A row of twelve gas jets stands on the deck of a stir-fry machine. This part carries the burner above them and keeps spills from the front and sides off the jets, which still need about 10 m³ of air an hour.

Measured from the deck, and from the middle of the jet row:
- The burner plate is welded on top, its underside 62 mm up. It is 252 wide, runs from 54 ahead of the row to 131 behind, and its front corners are cut off 10 x 10. With its burner heads it weighs about 4 kg.
- M4 screws come up through the deck at x ±115, 46 and 106 behind the row.
- The gas manifold inside reaches x ±120. Its feet end 18 behind the row.
- A light drip flap leans on the front at times.
- It reaches about 100 °C. Yearly need: 600.

Air and spills decide the shape: walls at the front and both sides, and nothing at the rear. The opening is about 250 x 62 mm, so 10 m³/h enters at 0.18 m/s, which won't disturb the jets.

It is one strip of 1 mm 304 stainless, cut by laser and folded four times to follow the plate's outline, cut corners included. The folds make the walls stand by themselves, and 4 kg spread along their top edge is a small load for them. Stainless takes 100 °C without paint. Salt that dries on it can pit it, and above about 60 °C can crack it at folds and welds, so spills must be wiped off once the burner is cold.

Two feet turn inward 20 mm at the deck. They start 34 mm behind the jet row, 16 mm clear of the manifold's feet, and run to the rear edge. Each has two 5.4 mm holes for clinched M4 nuts, so the box can be screwed down from below without anyone reaching inside. The side walls clear the manifold by 5 mm.

The part in build123d (millimetres):

```python
"""Burner box. Open at the rear, where the jets draw their air.

Here z counts from the floor, with the deck at 782, and y runs to the rear from the machine's middle, with the jet row at 74.
"""

import math
from build123d import *

SHEET = 1
CLINCH_HOLE = 5.4
DECK_Z = 782
BURNER_X, BURNER_FRONT, BURNER_REAR, BURNER_Z, BURNER_CORNER = 126, 20, 205, 844, 10
BURNER_SCREW_X, BURNER_SCREW_YS = 115, (120, 180)
SIDES = (-1, 1)
BURNER_SCREWS = [(s * BURNER_SCREW_X, y) for s in SIDES for y in BURNER_SCREW_YS]


def pierce(d, *places):
    """Round holes through the sheet at each place."""
    with Locations(*places):
        Hole(d / 2, 3)


def flange(start, end, way):
    return [start, end, Vector(end) + Vector(way), Vector(start) + Vector(way)]


def folded(t, *flats):
    """Sheet of thickness t behind its show faces, bent at an inside radius of t.

    The first face runs anticlockwise as seen from outside, and each further one is bent from an earlier one
    along its first side. Other sides that meet stay open as weld seams; a bend that ends in the blank has a relief.
    """
    flats = [[Vector(point) for point in flat] for flat in flats]
    whole = [Face(Wire.make_polygon(flat)) for flat in flats]
    faces, normals, folds = list(whole), [whole[0].normal_at()], []

    def trim(k, start, end, inward, depth):
        faces[k] = faces[k].cut(Face(Wire.make_polygon([start, end, end + inward * depth, start + inward * depth]))).face()

    def into(k, start, end):
        way = (end - start).cross(whole[k].normal_at()).normalized()
        return way if whole[k].is_inside((start + end) / 2 + way * 0.1) else -way

    for child, (start, end, *_) in enumerate(flats[1:], 1):
        parent = next(k for k in range(child) if whole[k].is_inside(start) and whole[k].is_inside(end))
        along, back, ahead = (end - start).normalized(), into(parent, start, end), into(child, start, end)
        angle = math.atan2(-ahead.dot(normals[parent]), -ahead.dot(back))
        normals.append(normals[parent] * math.cos(angle) - back * math.sin(angle))
        setback = (2 * t if angle > 0 else t) * math.tan(abs(angle) / 2)
        for k, inward in ((parent, back), (child, ahead)):
            ends = ((start, -along), (end, along))
            goes_on = [whole[k].is_inside(point + outward * 4 * t + inward * 0.01) for point, outward in ends]
            trim(k, *[point + outward * (0 if on else 4 * t) for (point, outward), on in zip(ends, goes_on)], inward, setback)
            for (point, outward), on in zip(ends, goes_on):
                if on:
                    trim(k, point, point + outward * max(t, 1), inward, setback + t / 2)
        folds.append((parent, child, start, end, back * setback, ahead * setback, angle))

    bent = [{parent, child} for parent, child, *_ in folds]
    for k, flat in enumerate(flats):
        for start, end in zip(flat, flat[1:] + flat[:1]):
            middle, run = (start + end) / 2, (end - start).normalized() * 2 * t
            for other in range(len(flats)):
                if other != k and {k, other} not in bent and whole[other].is_inside(middle):
                    outside_corner = (whole[other].center() - middle).dot(normals[k]) < -0.01
                    gap = t * math.tan(math.radians(normals[k].get_angle(normals[other])) / 2) if outside_corner else 0
                    trim(k, start - run, end + run, into(k, start, end), gap + 0.05)

    solids = [Solid.extrude(face, normal * -t) for face, normal in zip(faces, normals)]
    for parent, child, start, end, back, ahead, angle in folds:
        along, low, high = (end - start).normalized(), 0, (end - start).length
        for k, offset in ((parent, back), (child, ahead)):
            line = [Vector(v) - start - offset for v in faces[k].vertices()]
            reach = [point.dot(along) for point in line if point.cross(along).length < 0.001]
            low, high = max(low, min(reach)), min(high, max(reach))
        root = start + back + along * low
        edge = Face(Wire.make_polygon(flange(root, root + along * (high - low), normals[parent] * -t)))
        centre = root + normals[parent] * (-2 * t if angle > 0 else t)
        solids.append(Solid.revolve(edge, abs(math.degrees(angle)), Axis(centre, normals[parent].cross(normals[child]))))
    return solids[0].fuse(*solids[1:], tol=0.0001).clean()


BURNER_PLAN = [(-BURNER_X, BURNER_REAR), (-BURNER_X, BURNER_FRONT + BURNER_CORNER), (BURNER_CORNER - BURNER_X, BURNER_FRONT),
               (BURNER_X - BURNER_CORNER, BURNER_FRONT), (BURNER_X, BURNER_FRONT + BURNER_CORNER), (BURNER_X, BURNER_REAR)]

walls = [[(*a, BURNER_Z), (*a, DECK_Z), (*b, DECK_Z), (*b, BURNER_Z)] for a, b in zip(BURNER_PLAN, BURNER_PLAN[1:])]
feet = [flange((s * BURNER_X, BURNER_SCREW_YS[0] - 12, DECK_Z), (s * BURNER_X, BURNER_REAR, DECK_Z), (-s * 20, 0, 0)) for s in SIDES]
with BuildPart() as box:
    add(folded(SHEET, *walls, *feet))
    pierce(CLINCH_HOLE, *[(x, y, DECK_Z) for x, y in BURNER_SCREWS])

result = box.part
```
